A welding robot stands on four square tube legs. Each leg needs a foot that spreads its load on a concrete floor and takes one anchor.

- The leg is 63.5 mm square with a 4.76 mm wall, and is welded to the foot all round. Its centre is the datum.
- The M12 anchor stands 55 mm outward from the datum in both directions, and is tightened from above.
- The anchor pulls with up to 6 kN when the robot brakes hard.
- The leg's upper end is shut once the robot is bolted on, so the tube must be vented below.
- The foot may reach 100 mm from the datum on the outer sides.
- It is painted together with the welded pedestal.
- 1,600 are needed a year.

A flat plate does this job, so I laser-cut it from 12.7 mm S235, which welds readily to the leg, and tumble the edges.

It is 120 mm square, set off-centre. On the two inner sides it passes the leg by 12 mm, enough for the weld. On the outer sides it reaches 76 mm from the leg's centre, which leaves 14 mm of steel outside the anchor hole. That hole is 14 mm for the M12.

The anchor pulls about 37 mm out from the leg's rounded corner. Across the plate's diagonal there, 134 mm of width resist: 6,000 × 37 / (134 × 12.7² / 6) = 62 MPa, far below the 235 MPa yield.

A second 14 mm hole under the leg's centre vents the tube. The corners have an 8 mm radius.

CAD program (CadQuery, mm):

```python
"""Pedestal foot. Its origin is under the leg's middle."""

import cadquery as cq

FOOT_T = 12.7
CENTRE = (0, 0)
LEG_SIZE = 63.5
PEDESTAL_FOOT, ANCHOR_D, ANCHOR_OFFSET = 120, 14, 55

back = -LEG_SIZE / 2 - 12
foot = (
    cq.Workplane("XY")
    .box(PEDESTAL_FOOT, PEDESTAL_FOOT, FOOT_T, centered=False)
    .translate((back, back, 0))
    .edges("|Z")
    .fillet(8)
)
foot = foot.cut(
    cq.Workplane("XY")
    .pushPoints([
        (ANCHOR_OFFSET, ANCHOR_OFFSET),
        CENTRE,  # vents the leg
    ])
    .circle(ANCHOR_D / 2)
    .extrude(FOOT_T)
)

result = foot
```
